This is the right-hand wing cover of a ladybug toy. It hides half of a lit dome and flaps open to show it.

Datum: the middle of its hinge, 19.2 mm right of the toy's midplane. The hinge axis lies across the toy and falls outward 36°.
- Head: a notch 10.9 wide, measured along the axis, with pin grooves 4.2 wide out to 7.45 each side.
- A pusher 1.6 thick meets the wing 9.2 below the axis, square to it, and 1.8 outward along it. It moves 3.8 rearward to lift the wing 25°, and pushes with up to 5.1 N if this wing is held shut.
- Dome below: 105.5 back to its tail, up to 25 above the datum, and 25.8 outward at its widest. The shut wing rests on a 3 mm stud 71 behind the datum and 15 from the midplane.
- The other wing must not be touched at the midplane.
- A switch lever stands out at the tail between the wings, and must stay clear: its tip is 108.5 behind the datum, 14.5 to 17.5 below it and up to 4 from the midplane.
- A finger lifts the tip with 20 N against a stop in the notch, its front wall 3.4 ahead of the axis.
- It closes by its own weight. 200,000 a year.

Shell, tab, hinge pins and lever are one polycarbonate moulding, drawn square to the hinge, so that none of them needs a slide.

The shell is 1.4 mm thick, light enough for the pusher to lift: the whole wing, 12.9 cm³, weighs 15.5 g and asks about 0.7 N of it. It stops 2 mm short of the midplane, and its rear corner there is rounded by 14 mm.

The tab is 10.5 mm wide, with pins 4 mm across and 2 mm long. Below it a lever reaches 10.8 mm down, past the pusher's line at 9.2 mm. The pusher runs straight, and once the lever leans, the pusher's upper edge bears on it, 8.5 mm below the axis. A travel of 3.8 mm there gives atan(3.8/8.5) = 24°, close to the 25° asked.

Lifting the tip by hand is the hard case: 20 N at 109 mm is 2.2 N·m, held by a stop only about 6 mm from the hinge. Four ribs 1.2 mm thick stiffen the tab and run on under the shell at 1 mm. Draft brings them to about 1.2 mm where they meet the shell, 86% of its wall where about 60% is usual, so sinks will show over them unless the outside is textured. Even so, in ABS, which yields at about 42 N/mm², I would expect yield to begin near 17 N, short of the 20 N asked. That is why the wing is of polycarbonate, which yields at about 60: 17 × 60/42 = 24 N. This needs testing.

CAD program (FreeCAD, mm):

```python
"""Right wing, of polycarbonate: in ABS its tab would yield when a finger lifts the tip.

The origin is the middle of the hinge: x points to the tail, y outward along the hinge, and z square to both, 36 degrees outward from upright.
HINGE_AT and the places of the shell and its edges are given in the toy's own frame instead: x to the tail, y from the midplane, z up from the floor.
"""

import math
import FreeCAD as App
import Part
from FreeCAD import Vector

PIN_DRAFT = 0.6  # on bosses, ribs and cores
SHELL_X, SHELL_Z, SHELL_H, SHELL_FULL, WING_WALL = 29, 45, 42.2, 2.1, 1.4
SHELL_PLAN = [(-16, 0), (-12, 23), (-2.5, 39.5), (11.5, 49.5), (29, 53), (53, 50.5), (75, 41), (90.5, 24.5), (96.5, 0)]
SHELL_TUCK = 14  # degrees that the shell runs on below its widest line
WING_FRONT, WING_RIM, SPINE_GAP, WING_TIP_R, WING_CORNER_R = -5, 39.5, 4, 14, 3
HINGE_AT = (-13, 19.2, 56.5)
HINGE_TILT = 36
TAB_W, TAB_T, TAB_LEAN, HINGE_PIN_D, HINGE_PIN_L, LEVER_L = 10.5, 2.6, 2.2, 4, 2, 10.8
TAB_TOP = [(-0.6, 5.4), (0.1, 6.9), (1.3, 7.9), (11, 13.2)]  # in the hinge's frame: the knuckle's arc, and the tab's root in the wing
TAB_UNDER = [(13.5, 16.1), (17.5, 18.8), (17.5, 17.4), (9.2, 9.1), (3.2, 5.8), (1.9, 0.5)]  # on into the wing, and back along the underside
TAB_RIB = [(0, 0), (1.3, -1.5), (9.4, 4.9), (16, 11), (21, 14), (29, 17.3), (42, 20), (54, 22), (54, 25), (42, 25.4), (30, 24), (20, 20.5), (13, 15), (9, 10.8), (1, 6)]  # ribs under the tab, which run on in the wing
TAB_RIB_YS, TAB_RIB_W, TAB_RIB_END, WING_RIB_W = (-3.9, -1.3, 1.3, 3.9), 1.2, 19, 1
LEVER_SIDE = [(-TAB_W / 2, -LEVER_L), (-0.6, -LEVER_L), (-0.4, -7.4), (TAB_W / 2, 0)]


def slope(degrees):
    return math.tan(math.radians(degrees))


def rib(x0, x1, y0, y1, root, tip, draft=PIN_DRAFT):
    """An upright rib with these sides at its tip, drafted from there to its root."""
    sections = []
    for z, grow in ((root, abs(tip - root) * slope(draft)), (tip, 0)):
        a, b, c, d = x0 - grow, x1 + grow, y0 - grow, y1 + grow
        sections.append(Part.makePolygon([Vector(a, c, z), Vector(b, c, z), Vector(b, d, z), Vector(a, d, z), Vector(a, c, z)]))
    return Part.makeLoft(sections, True, True)


def prism(points, way):
    """A polygon, drawn out along a vector."""
    return Part.Face(Part.makePolygon([*points, points[0]])).extrude(way)


def spline(points, first, last, knots):
    """A cubic spline that passes the points at these knots, with the first and last derivatives given."""
    padded = [knots[0]] * 3 + knots + [knots[-1]] * 3
    rows = [(points[0] + first * ((knots[1] - knots[0]) / 3), 0.0)]
    for i in range(1, len(points) - 1):
        a, b, c, d, e = padded[i + 1:i + 6]
        before = (d - c) ** 2 / ((d - a) * (d - b))
        after = (c - b) ** 2 / ((e - b) * (d - b))
        value, share = rows[-1]
        pivot = 1 - before - after - before * share
        rows.append(((points[i] - value * before) * (1 / pivot), after / pivot))
    poles = [points[-1] - last * ((knots[-1] - knots[-2]) / 3), points[-1]]
    for value, share in reversed(rows):
        poles = [value - poles[0] * share, *poles]
    poles = [points[0], *poles]
    curve = Part.BSplineCurve()
    curve.buildFromPolesMultsKnots(poles, [4] + [1] * (len(knots) - 2) + [4], knots, False, 3)
    return curve.toShape()


def arch(full, steps, last, tuck=0):
    """Shares of width and height along a quarter section; full: 2 an ellipse, 3 nearly square."""
    turns = [math.radians((last + tuck) * k / steps - tuck) for k in range(steps + 1)]
    sizes = [(math.cos(t) ** full + abs(math.sin(t)) ** full) ** (-1 / full) for t in turns]
    return [(s * math.cos(t), s * math.sin(t)) for s, t in zip(sizes, turns)]


def dome(plan, crown, base, height, full=2, inset=0, tuck=0):
    """A smooth body lofted through copies of a plan that shrink toward its crown. An inset one is the room inside, and runs past the base."""
    points = [Vector(x, y, 0) for x, y in plan]
    knots = [0.0]
    for p, q in zip(points, points[1:]):
        knots.append(knots[-1] + (q - p).Length)
    half = spline(points, Vector(0, 1, 0), Vector(0, -1, 0), knots)
    places = [half.FirstParameter, *(half.getParameterByLength(half.Length * k / 16) for k in range(1, 16)), half.LastParameter]
    rim = [half.valueAt(u) + half.tangentAt(u).cross(Vector(0, 0, 1)) * inset for u in places]
    sections = []
    for wide, high in arch(full, 13, 87.5, tuck):
        z = base + high * (height - inset)
        sides = [[Vector(crown + (p.x - crown) * wide, side * p.y * wide, z) for p in rim[::side]] for side in (1, -1)]
        step = (sides[0][1] - sides[0][0]).Length
        sections.append(Part.Wire([spline(points, Vector(0, side * step, 0), Vector(0, -side * step, 0), [float(k) for k in range(17)])
                                   for points, side in zip(sides, (1, -1))]))
    return Part.makeLoft(sections, True, False, False, 8)


def hinge_plane(side):
    """A wing's frame: y along its hinge, z the way it leaves its mould. side: -1 left, 1 right."""
    x, y, z = HINGE_AT
    return App.Placement(Vector(x, side * y, z), App.Rotation(Vector(1, 0, 0), -side * HINGE_TILT))


def shell(inset=0):
    return dome(SHELL_PLAN, SHELL_X, SHELL_Z, SHELL_H, SHELL_FULL, inset, SHELL_TUCK)


def wing_blank():
    """What the left wing takes of the shell: seen from behind and from the side."""
    high = 100 - WING_RIM
    back = Part.makeBox(120, 70 - SPINE_GAP / 2, high, Vector(WING_FRONT, -70, WING_RIM))
    back = back.makeFillet(WING_TIP_R, [e for e in back.Edges
                                        if abs(e.CenterOfMass.y + SPINE_GAP / 2) < 1e-4 and abs(e.CenterOfMass.z - WING_RIM) < 1e-4])
    side = Part.makeBox(130 - WING_FRONT, 160, high, Vector(WING_FRONT, -80, WING_RIM))
    side = side.makeFillet(WING_CORNER_R, [e for e in side.Edges
                                           if abs(e.CenterOfMass.x - WING_FRONT) < 1e-4 and abs(e.CenterOfMass.z - WING_RIM) < 1e-4])
    return back.common(side)


def tab_sides():
    """Tab and lever seen from the front: the tab narrows toward the wing."""
    half, high = TAB_W / 2, 19
    top = half - high * slope(TAB_LEAN)
    points = [*LEVER_SIDE, (top, high), (-top, high), (-half, 0)]
    return prism([Vector(-high, y, z) for y, z in points], Vector(2 * high, 0, 0))


def wing_tab():
    """Tab, hinge pins and lever, in the hinge's frame."""
    (_, end), (low, high) = ((min(sizes), max(sizes)) for sizes in zip(*TAB_RIB))
    ribs = []  # thinner under the wing, to keep sink marks faint
    for y in TAB_RIB_YS:
        ribs.append(rib(-1, TAB_RIB_END, y - TAB_RIB_W / 2, y + TAB_RIB_W / 2, high, low))
        ribs.append(rib(TAB_RIB_END, end, y - WING_RIB_W / 2, y + WING_RIB_W / 2, high, TAB_RIB[4][1] - 2))
    ribs = ribs[0].multiFuse(ribs[1:])
    ribs = ribs.common(prism([Vector(x, -TAB_W, z) for x, z in TAB_RIB], Vector(0, 2 * TAB_W, 0)))

    knuckle = [Vector(x, -TAB_W, z) for x, z in TAB_TOP[:3]]
    outline = [TAB_TOP[2], TAB_TOP[3], *TAB_UNDER, (TAB_T / 2, 0), (TAB_T / 2 - 0.5, -LEVER_L), (-TAB_T / 2 + LEVER_L * slope(PIN_DRAFT), -LEVER_L), (-TAB_T / 2, 0), (0.1 - HINGE_PIN_D / 2, 0.5), TAB_TOP[0]]
    lines = Part.makePolygon([Vector(x, -TAB_W, z) for x, z in outline])
    profile = Part.Face(Part.Wire([Part.Arc(*knuckle).toShape(), *lines.Edges]))
    tab = profile.extrude(Vector(0, 2 * TAB_W, 0))
    tab = tab.common(tab_sides())  # the lever
    pin_length = TAB_W + 2 * HINGE_PIN_L
    pins = Part.makeCylinder(HINGE_PIN_D / 2, pin_length, Vector(0, -pin_length / 2, 0), Vector(0, 1, 0))
    return tab.fuse(pins).fuse(ribs).removeSplitter()


def make_left_wing():
    cover = shell().common(wing_blank()).cut(shell(WING_WALL))
    cover = cover.transformed(hinge_plane(-1).inverse().toMatrix())
    return cover.fuse(wing_tab()).removeSplitter()


result = make_left_wing().mirror(Vector(0, 0, 0), Vector(0, 1, 0))
Part.show(result)
```
